This part closes the last coolant layer of a brazed oil cooler in an electric car, and carries the two hose spigots.

- Datum: middle of the stack, x lengthwise, in mm.
- It lies inside the rim of the last tray. At seat level the rim measures 106 x 72 inside, with R12 corners; it flares by 12.4° and rises 3.2 further.
- A fin, 48 x 65 and centred, reaches up to the seat level. Fin and spigots are aluminium without filler.
- Spigots: feet 15.9 across and 2 long, at (37, -21) and (-37, -6). Nothing may project into the coolant layer.
- Two oil collars end at the seat level, at (-37, 22) and (37, 3), and must be shut.
- Coolant 2 bar at 65 °C; oil 3 bar near 100 °C.
- 150,000 a year.

A flat plate does the job. Blanked to 106 x 72 mm with R12 corners, it drops into the flaring rim and stops at the seat level, where the edges meet for brazing.

It is 3003 brazing sheet, because the spigots bring no filler of their own; the cladding feeds their joints as well as those of fin and collars.

The thickness is 2 mm. In the middle the fin ties the plate down, but from the fin's end to the rim it spans 53 - 24 = 29 mm. Coolant pressure bends it there with about 0.2 x 29²/(2 x 2²) = 21 MPa away from the ports, without counting on the collars. The 2 mm also match the spigots' feet, which end flush.

Two holes of 16 mm take the feet, with 0.1 mm of play for the filler to creep into. Over the oil collars the plate is left whole, and so shuts them.

CAD program (build123d, mm):

```python
"""Cooler top."""

import math
from functools import cache
from build123d import *

AXIS = (0, 0)
COOLER_LENGTH, COOLER_WIDTH, COOLER_CORNER = 106, 72, 12
COOLER_TOP = 2
WATER_PORTS = [(37, -21), (-37, -6)]
SPIGOT_FOOT_D = 16


def outline(corners):
    """A face through corners (x, y), or (x, y, radius) where they are rounded."""
    points, runs, edges = [Vector(c[0], c[1]) for c in corners], [], []
    for k, (corner, point) in enumerate(zip(corners, points)):
        radius = corner[2] if len(corner) > 2 else 0
        if not radius:
            runs.append([point])
            continue
        back, on = (points[k - 1] - point).normalized(), (points[(k + 1) % len(points)] - point).normalized()
        half = math.acos(back.dot(on)) / 2
        reach, rise = radius / math.tan(half), radius / math.sin(half) - radius
        runs.append([point + back * reach, point + (back + on).normalized() * rise, point + on * reach])
    for run, following in zip(runs, runs[1:] + runs[:1]):
        if len(run) == 3:
            edges.append(Edge.make_three_point_arc(*run))
        edges.append(Edge.make_line(run[-1], following[0]))
    return Face(Wire(edges))


def disc(radius, at=AXIS):
    return Face(Wire.make_circle(radius, Plane(origin=(*at, 0))))


def oblong(length, width, radius=0, at=AXIS):
    return outline([(x, y, radius) for x, y in corners_of((length, width), at)])


def corners_of(size, at=AXIS):
    return [(at[0] + i * size[0] / 2, at[1] + j * size[1] / 2) for i, j in ((-1, -1), (1, -1), (1, 1), (-1, 1))]


def prism(face, foot, tip, draft=0, edge=0, true_at=None):
    """A face drawn from level foot to level tip. It narrows toward the tip by draft, where its edge may be rounded,
    and has the face's size at the tip, or at level true_at."""
    way = Vector(0, 0, math.copysign(1, tip - foot))
    solid = Solid.extrude(face.translate((0, 0, foot)), (0, 0, tip - foot))
    if draft:
        sides = solid.faces().filter_by(Plane.XY, reverse=True)
        solid = solid.draft(sides, Plane((0, 0, tip if true_at is None else true_at), z_dir=way), draft)
    if edge:
        solid = solid.fillet(edge, solid.faces().filter_by(Plane.XY).sort_by(Axis((0, 0, 0), way))[-1].edges())
    return solid


def listed(*items):
    return [one for item in items for one in (item if isinstance(item, list) else [item])]


def pad(faces, foot, tip, draft=0, edge=0, on=Plane.XY):
    """Bosses, ribs or plates that have the faces' size at their tip."""
    return [prism(face, foot, tip, draft, edge).move(on.location) for face in listed(faces)]


def pocket(faces, mouth, floor, draft=0, edge=0, on=Plane.XY):
    """Pockets that have the faces' size at their mouth."""
    return [prism(face, mouth, floor, draft, edge, true_at=mouth).move(on.location) for face in listed(faces)]


def holes(places, diameter, mouth, floor, on=Plane.XY):
    return pocket([disc(diameter / 2, place) for place in places], mouth, floor, on=on)


def join(*features):
    add(listed(*features))


def cut(*features):
    add(listed(*features), mode=Mode.SUBTRACT)


def cooler_outline(grow=0):
    return oblong(COOLER_LENGTH + 2 * grow, COOLER_WIDTH + 2 * grow, COOLER_CORNER + grow)


@cache
def make_cooler_top():
    with BuildPart() as top:
        join(pad(cooler_outline(), 0, COOLER_TOP))
        cut(holes(WATER_PORTS, SPIGOT_FOOT_D, 0, COOLER_TOP))
    return top.part


result = make_cooler_top()
```
